- Front or rear top member of a stand in which a vacuum robot hangs from a plate. The same piece serves at both ends.
- Datum: the middle of its axis; x along it, z up. It fits between side members 325 mm apart.
- Ends: each takes an eight-sided plug, 37.7 mm across, 35 mm long, with flats 23.6 mm wide. The plug has an M8 thread facing down at x = ±146, and M5 threads facing outward at x = ±136 and ±153 for the legs of a cover.
- Top: a rubber strip, 250 x 39 x 2 mm, under the plate.
- Outer face: two flat brackets, with M5 screws at x = ±85 and ±115, z = 0.
- Load: up to half of 120 kg, 0.59 kN. At the front, only one end stands on a post.
- Clean indoor air.
- Quantity: 300 a year, within 700 m a year of 45 mm square members.

Three things are screwed to this rail, and its top must stay clear for the rubber, so the holes go into the other faces. The section is the stand's common extrusion in 6063-T6: 45 mm square, 2 mm walls, a hollow 38 mm across and a recess 24 x 1.5 mm in each face. The pieces are sawn to 325 mm, drilled in a jig and anodised.

The plug screws enter from below through 9 mm holes. The cover legs' screws pass through 5.5 mm holes and find their thread in the solid plugs.

The brackets sit further in, where the rail is empty and its wall too thin to tap. Four 7 mm holes take blind rivet nuts there, with heads as thick as the recess is deep.

At the front I assume that the end with the post carries everything: 0.59 kN x 162 mm = 96 N m. With a section modulus of 5.5 cm³ that is about 17 MPa, so the common section is strong enough.

CAD program (CadQuery, mm):

```python
"""Upper cross rail."""

import cadquery as cq

SIDES = (-1, 1)


def corners(x, y):
    return [(i * x, j * y) for j in SIDES for i in SIDES]


CLEAR = {3: 3.4, 4: 4.5, 5: 5.5, 6: 6.6, 8: 9}
FRAME_W = 415
PROFILE, PROFILE_WALL, PROFILE_CORNER, RECESS_W, RECESS = 45, 2, 1, 24, 1.5
VOID_WALL = 1.8
VOID_LEG = 7
VOID_CORNER = 0.5
CROSS_L = FRAME_W - 2 * PROFILE
WALL_OUT = PROFILE / 2 - RECESS
WALL_IN = WALL_OUT - PROFILE_WALL
PLUG_SCREW = 16.5
BRACKET_X = 100
BRACKET_PITCH = 30
LEG_X = 144.5
LEG_PITCH = 17


def both_sides(points):
    return points + [(p[0], -p[1]) for p in points[::-1]]


def profile_bar(length):
    """Box profile: an eight-sided hollow, a void in each corner and a shallow recess in each face."""
    void, flat = PROFILE / 2 - VOID_WALL, RECESS_W / 2
    bar = (
        cq.Workplane("YZ")
        .rect(PROFILE, PROFILE)
        .extrude(length / 2, both=True)
        .edges("|X")
        .fillet(PROFILE_CORNER)
    )
    recesses = (
        cq.Workplane("YZ")
        .polarArray(PROFILE / 2, 0, 360, 4)
        .rect(2 * RECESS, RECESS_W)
        .extrude(length / 2, both=True)
    )
    hollow = (
        cq.Workplane("YZ")
        .polyline(octagon(WALL_IN, flat))
        .close()
        .extrude(length / 2, both=True)
    )
    corner_void = (
        cq.Workplane("YZ")
        .polyline([(void, void), (void - VOID_LEG, void), (void, void - VOID_LEG)])
        .close()
        .extrude(length / 2, both=True)
        .edges("|X")
        .fillet(VOID_CORNER)
    )
    bar = bar.cut(recesses).cut(hollow)
    for i in range(4):
        bar = bar.cut(corner_void.rotate((0, 0, 0), (1, 0, 0), 90 * i))
    return bar


def octagon(half, flat):
    return both_sides([(half, flat), (flat, half), (-flat, half), (-half, flat)])


# The floors of the recesses below and in front
below = cq.Workplane("XY", origin=(0, 0, -WALL_OUT))
front = cq.Workplane("XZ", origin=(0, -WALL_OUT, 0))

plug_holes = (
    below.pushPoints([(i * (CROSS_L / 2 - PLUG_SCREW), 0) for i in SIDES])
    .circle(CLEAR[8] / 2)
    .extrude(PROFILE_WALL)
)
bracket_holes = (
    front.pushPoints([(x + step, 0) for x, step in corners(BRACKET_X, BRACKET_PITCH / 2)])
    .circle(7 / 2)
    .extrude(-PROFILE_WALL)
)
leg_holes = (
    front.pushPoints([(x + step, 0) for x, step in corners(LEG_X, LEG_PITCH / 2)])
    .circle(CLEAR[5] / 2)
    .extrude(-PROFILE_WALL)
)

result = profile_bar(CROSS_L).cut(plug_holes).cut(bracket_holes).cut(leg_holes)
```
